A plastic contact block is screwed into an aluminium plate by two small ears. Under a tight screw the plastic would creep and the joint would go slack, so something has to carry the clamping force past it.

Requirements, from the top of the ear:
- The ear is 3 mm thick and has a 3.6 mm through hole.
- An M2.5 cap screw passes down the middle. Its head is 4.5 mm across and also has to keep the ear down.
- Below the ear is a flat aluminium ledge.
- Clamping force: 800 N per screw, held from -35 to 80 °C.
- It drops in by hand during assembly.
- Two per plate, 800 a year.

On the plastic alone, 800 N under a 4.5 mm head round a 2.7 mm hole would press at 79 MPa, far too much for it to hold for years. A metal tube between head and ledge takes that force.

Its length is the ear's thickness, 3 mm, faced to size: the screw then clamps metal, and the overlapping head still retains the ear. The outside is 3.55 mm, which drops into the hole with 0.05 mm of play. The bore is 2.7 mm, to pass the M2.5 screw.

That leaves a 0.42 mm wall with an area of 4.2 mm², so the stress is about 190 MPa. Stainless 303 rod bears it, does not rust and turns easily. The piece is drilled, turned and parted off in one go.

The part in build123d (millimetres):

```python
"""Ear sleeve."""

from build123d import *

NOTCH_DEPTH = 3
EAR_DEPTH = 6  # from the block's face down to the ledge; the ear is what the notch for the screw's head leaves of it
CAP_HOLE = 2.7
SLEEVE_HOLE, SLEEVE_PLAY, SLEEVE_L = 3.6, 0.05, EAR_DEPTH - NOTCH_DEPTH  # steel sleeves take the screws' preload off the ears

with BuildPart() as sleeve:
    with BuildSketch():
        Circle((SLEEVE_HOLE - SLEEVE_PLAY) / 2)
    extrude(amount=-SLEEVE_L)
    Hole(CAP_HOLE / 2)

result = sleeve.part
```
